In the foot pump of a lift table, this link carries the push from a pedal lever to the plunger. Its two 10 mm pins are 189.2 mm apart. The first sits between two lever plates, 10.5 mm apart, whose ends are rounded to 12 mm round the pin. The second sits in a clevis with a 10.3 mm slot that is open for 20 mm behind the pin. The push reaches 3.6 kN. A return spring with a 3 mm wire hook pulls the link the other way with up to 155 N, in line with the pins and from beyond the lever's end. The floor is about 23 mm below the line of the pins. We make 1,500 tables a year, for damp floors.

One flat plate does both jobs if it runs on past the lever's pin to take the spring. Its hole lies 22 mm beyond that pin, which puts the hole's near edge 6 mm outside the levers' rounded ends, so the hook swings free. It is 8 mm wide, roomy for a 3 mm wire.

The plate is 7.94 mm thick and fits both slots with over 2 mm to spare. The pins press on it with 3.6 kN / (10 × 7.94), about 45 MPa. At 20 mm wide it would buckle only at about 47 kN, and it stays clear of the floor.

S355 is laser cut with round ends of 10 mm radius and 10.3 mm pin holes, then tumbled to take off the burrs. The holes are masked for powder coating, so the pins keep their play.

The model, in FreeCAD:

```python
"""Pump link."""

import FreeCAD as App
import Part
from FreeCAD import Vector
from math import atan2, cos, degrees, dist, radians, sin

HEAVY = 7.94


def polar(centre, length, angle):
    return (centre[0] + length * cos(radians(angle)), centre[1] + length * sin(radians(angle)))


def bearing(start, end):
    return degrees(atan2(end[1] - start[1], end[0] - start[0]))


def length_of(steps):
    return sum(step[1] for step in steps)


REAR_PIVOT = (1687, 42)
TRUNNION = (1180, 68)
PUMP_AXIS = (825, 82)
ARM_ANGLE = 62
ARM_SPINDLE = (77, 66)
BLOCK_LENGTH = 64
FACE = BLOCK_LENGTH / 2
BARREL_PORT = (-15, -2)
RING = 1.5
SPOT_FACE = 1
PUMP_STROKE = 20.5
PLUNGER_D = 10
PUMP_LEVER = 57
PUMP_LEVER_ANGLE = -86
SPRING_EYE = 22
PUMP_PIN_D = 10
BARREL = dict(outside=[(18, 11, 1.2), (28, 10, 2), (22, 43), (18, 10, 1.1), (15.8, 4.5, 0.2)])
BARREL_NUT = dict(outside=[(28, 18)], inside=[(18, 11), (16.5, 3), (PLUNGER_D + 0.1, 4, 0.1)])


def spindle_at(angle):
    return polar(polar(REAR_PIVOT, ARM_SPINDLE[0], 180 - angle), ARM_SPINDLE[1], 90 - angle)


RAM_TILT = bearing(TRUNNION, spindle_at(ARM_ANGLE))
BARREL_X = -FACE + SPOT_FACE - RING + BARREL["outside"][0][1]
BARREL_END = BARREL_X - length_of(BARREL["outside"])
BARREL_NUT_X = BARREL_END + length_of(BARREL_NUT["inside"][:2])
PUMP_CLEVIS_X, PUMP_CLEVIS = BARREL_NUT_X - length_of(BARREL_NUT["outside"]) - PUMP_STROKE, 40
PLUNGER_PIN = polar(polar(TRUNNION, PUMP_CLEVIS_X - PUMP_CLEVIS, RAM_TILT), BARREL_PORT[1], RAM_TILT + 90)
PUMP_PIN = polar(PUMP_AXIS, PUMP_LEVER, PUMP_LEVER_ANGLE)
thickness = HEAVY
length = dist(PUMP_PIN, PLUNGER_PIN)
nose = SPRING_EYE
pin = PUMP_PIN_D

radius = 20 / 2
bottom = -thickness / 2

outline = Part.Wire([
    Part.LineSegment(Vector(-nose, -radius, bottom), Vector(length, -radius, bottom)).toShape(),
    Part.Arc(
        Vector(length, -radius, bottom), Vector(length + radius, 0, bottom), Vector(length, radius, bottom)
    ).toShape(),
    Part.LineSegment(Vector(length, radius, bottom), Vector(-nose, radius, bottom)).toShape(),
    Part.Arc(
        Vector(-nose, radius, bottom), Vector(-nose - radius, 0, bottom), Vector(-nose, -radius, bottom)
    ).toShape(),
])
link = Part.Face(outline).extrude(Vector(0, 0, thickness))

for x, diameter in [(0, pin + 0.3), (length, pin + 0.3), (-nose, 8)]:
    link = link.cut(Part.makeCylinder(diameter / 2, thickness + 2, Vector(x, 0, bottom - 1)))

result = link
Part.show(result)
```
